A counterbalance spring works inside a small open cage, and this is the cage's lower end. The spring stands on it: 25 mm outside, 3.2 mm wire, pressing with up to 186 N. A 5 mm rod runs down the spring's axis, out through this piece, and slides up to 41 mm with the lift without touching. Three flat strips, 14 mm wide, tie this end to the other one. They lie 15 mm from the axis, 120 degrees apart, each held by one M3 screw 6.25 mm from the end of the cage. Dry indoor air. Make it for 400 a year.

Three strips at 120 degrees need three flat seats, and a hexagon has them already. I use 6061, 30 mm across flats and 12.5 mm thick. The faces are 17.3 mm wide, enough for the 14 mm strips, and the spring's 25 mm coil stands fully on the end face.

The centre hole is 6 mm, which gives the rod 0.5 mm all round. It is well inside the spring's 18.6 mm bore, so the coil keeps its whole seat.

Every second face has an M3 thread, 6 mm deep, at mid-thickness. Each strip passes on only 186 / 3 = 62 N, so one screw is enough. A fourth face has a blind 4 mm hole, 5 mm deep.

The part in CadQuery (millimetres):

```python
"""Spring block, the cage's lower end. The cage's upper end is the same hexagon with a threaded plug, onto which a wire hook is screwed."""

import math
import cadquery as cq

BLOCK_AF = 30
BLOCK_T = 12.5
PITCH = {2.5: 0.45, 3: 0.5, 4: 0.7, 5: 0.8, 6: 1, 8: 1.25, 10: 1.5}


def drilled(d, depth, angle):
    """Cutter for a blind hole with a drill's tip, into the block's flat at an angle."""
    r = d / 2
    return (
        cq.Workplane("XY", origin=(BLOCK_AF / 2, 0, BLOCK_T / 2))
        .polyline([(0, 0), (0, r), (-depth, r), (-depth - 0.36 * r, 0)])
        .close()
        .revolve(360, (0, 0, 0), (1, 0, 0))
        .rotate((0, 0, 0), (0, 0, 1), angle)
    )


def tapped(d, depth, angle):
    """Cutter for a thread and the drill's run-on below it."""
    thread = (
        cq.Workplane("YZ", origin=(BLOCK_AF / 2, 0, BLOCK_T / 2))
        .circle(d / 2)
        .extrude(-depth)
        .rotate((0, 0, 0), (0, 0, 1), angle)
    )
    return thread.union(drilled(d - PITCH[d], depth + 3 * PITCH[d], angle))


STRIP_ANGLES = (150, 270, 30)
ROD_HOLE = 6

end = (
    cq.Workplane("XY")
    .polygon(6, BLOCK_AF / math.cos(math.radians(30)))
    .extrude(BLOCK_T)
    .faces(">Z")
    .workplane()
    .hole(ROD_HOLE)
)
for a in STRIP_ANGLES:
    end = end.cut(tapped(3, 6, a))
end = end.cut(drilled(4, 5, 90))

result = end
```
